Inside the lid of a dry bath, this part encloses still air round the well and guides a heated plate unit that moves up and down.

The datum is the well's centre at the deck's top face, lid shut. A collar of 156 × 192 mm stands 6.5 mm high. A carrier, 117.4 × 140 × 2 mm, slides with its top between 32.5 and 19.5 mm and must not turn; under it hangs a plate of 116 × 168 mm. Four screws stand 3.2 mm above the carrier at 94 × 116 mm, on 9 mm washers. The lid offers a 16 mm boss at the centre and four screw seats at 94 × 64 mm, 35.5 mm up; under these the carrier has 8 mm holes that clear the screws' heads. Two magnets, 60 × 3 × 10 mm on edge, sit 45 mm to each side and 104.5 mm ahead, and pull toward the deck with 9 N each. The hinge is 127 mm behind, and a cable leaves that way, 27 mm left of centre. The heater reaches 110 °C. Output is 2,000 baths a year.

With a 110 °C heater inside I take glass-filled PBT, flame-rated, and mould it with 2.5 mm walls.

It has two rooms. The lower one, 166 × 200 mm just above the deck, clears the collar by 5 and 4 mm. Above it a pocket of 118.5 × 171 mm guides the carrier with about half a millimetre on each side at the bottom and a quarter at the top, so the carrier can't turn. The pocket starts 16 mm above the deck, below the carrier's lowest position.

The rim, 182 × 216 mm, leaves a ledge for the magnets. Its underside rises 0.7 mm toward the hinge, so the front lands on the deck first, where the magnets pull.

The roof has a 16.6 mm hole that centres on the lid's boss, 11 mm holes for the carrier's washers and screws, and a slot for the cable with two small holes for a tie.

CAD program (FreeCAD, mm):

```python
"""Skirt, as it lies with the lid shut.

X and Y start at the well's centre, with the front toward -Y; Z starts 92 mm below the deck's top face.
WELL_Y and LID_TIE_Y are measured from the middle of the bath's length.
"""

import FreeCAD as App
import Part
from FreeCAD import Vector
import math

DRAFT = 1
DECK_Z = 92
SKIN = 2.5
WELL_Y = 52
CABLE_X, CABLE_W = -27, 12
SKIRT, SKIRT_R, SKIRT_RIM, RIM_STEP, POCKET, POCKET_Z = (182, 216), 10, 8, (1.2, 1.4), (118.5, 171), 108
SKIRT_RELIEF = 0.7  # the rim rises toward the hinge, so that its front lands on the deck
PLATE = (116, 168, 1.5)
PLATE_Z = 111
POST_PITCH = (94, 116)
POST_H = 12
SKIRT_PITCH = (94, 64)
SPREADER_Z = PLATE_Z + PLATE[2]
CARRIER_TOP = SPREADER_Z + POST_H
SKIRT_TOP = CARRIER_TOP + 0.5 + SKIN
LID_TIE_Y = 126
TIE_PITCH = 6
SPINDLE_M = 8


def grid(pitch, at=(0, 0)):
    return [(at[0] + i * pitch[0] / 2, at[1] + j * pitch[1] / 2) for i in (-1, 1) for j in (-1, 1)]


def grown(size, by):
    return size[0] + 2 * by, size[1] + 2 * by


def outline(size, radius, z, at=(0, 0)):
    """The wire of a rounded rectangle."""
    x, y = size[0] / 2 - radius, size[1] / 2 - radius
    arcs = [
        Part.makeCircle(radius, Vector(at[0] + i * x, at[1] + j * y, z), Vector(0, 0, 1), start, start + 90)
        for i, j, start in ((1, 1, 0), (-1, 1, 90), (-1, -1, 180), (1, -1, 270))
    ]
    edges = []
    for last, arc in zip(arcs[-1:] + arcs[:-1], arcs):
        edges += [Part.makeLine(last.Vertexes[-1].Point, arc.Vertexes[0].Point), arc]
    return Part.Wire(edges)


def slab(size, radius, z0, z1, draft):
    """A rounded box that has its size at z0 and narrows toward z1."""
    by = abs(z1 - z0) * math.tan(math.radians(draft))
    return Part.makeLoft([outline(size, radius, z0), outline(grown(size, -by), radius - by, z1)], True, True)


def fillet_at(shape, radius, z):
    """Rounds the edges that lie at height z."""
    return shape.makeFillet(radius, [e for e in shape.Edges if abs(e.CenterOfMass.z - z) < 0.001])


def skirt_room(inset=0):
    """The room over the collar, and above it the pocket in which carrier and plate slide."""
    wide_top, pocket_top = POCKET_Z + inset, SKIRT_TOP - SKIN + inset
    wide = slab(grown(SKIRT, inset - SKIRT_RIM), 4 + inset, DECK_Z, wide_top, 2)
    pocket = slab(grown(POCKET, inset), 2 + inset, POCKET_Z, pocket_top, DRAFT)
    wide = fillet_at(wide, 1.5 + inset, wide_top)
    pocket = fillet_at(pocket, 0.5 + inset, pocket_top)
    return wide.fuse(pocket).removeSplitter()


skirt = slab(SKIRT, SKIRT_R, DECK_Z, DECK_Z + SKIN, DRAFT)
skirt = fillet_at(skirt, 1, DECK_Z)
skirt = skirt.fuse(skirt_room(SKIN)).removeSplitter()
skirt = skirt.cut(skirt_room())
skirt = skirt.cut(slab(grown(SKIRT, RIM_STEP[0] - SKIRT_RIM), 4 + RIM_STEP[0], DECK_Z, DECK_Z + RIM_STEP[1], 2))

back = SKIRT[1] / 2 + 1
relief = Part.makePolygon([
    Vector(-SKIRT[0], back + SKIRT_RIM - SKIRT[1], DECK_Z),
    Vector(-SKIRT[0], back, DECK_Z),
    Vector(-SKIRT[0], back, DECK_Z + SKIRT_RELIEF),
    Vector(-SKIRT[0], back + SKIRT_RIM - SKIRT[1], DECK_Z),
])
skirt = skirt.cut(Part.Face(relief).extrude(Vector(2 * SKIRT[0], 0, 0)))

# the openings in the top run from inside the pocket to above the skirt
hole_z, hole_h = SKIRT_TOP - 2 * SKIN, 3 * SKIN
holes = [Part.makeCylinder(SPINDLE_M + 0.3, hole_h, Vector(0, 0, hole_z))]  # centres on the lid's boss
holes += [Part.makeCylinder(5.5, hole_h, Vector(x, y, hole_z)) for x, y in grid(POST_PITCH)]
holes += [Part.makeCylinder(1.6, hole_h, Vector(x, y, hole_z)) for x, y in grid(SKIRT_PITCH)]
cable = outline((CABLE_W, 36), 3, hole_z, (CABLE_X, LID_TIE_Y - WELL_Y - 24))
holes.append(Part.Face(cable).extrude(Vector(0, 0, hole_h)))
for s in (-1, 1):  # for a cable tie
    holes.append(Part.makeBox(2, 4, hole_h, Vector(CABLE_X + s * TIE_PITCH / 2 - 1, LID_TIE_Y - WELL_Y - 2, hole_z)))
skirt = skirt.cut(holes).removeSplitter()

result = skirt
Part.show(result)
```
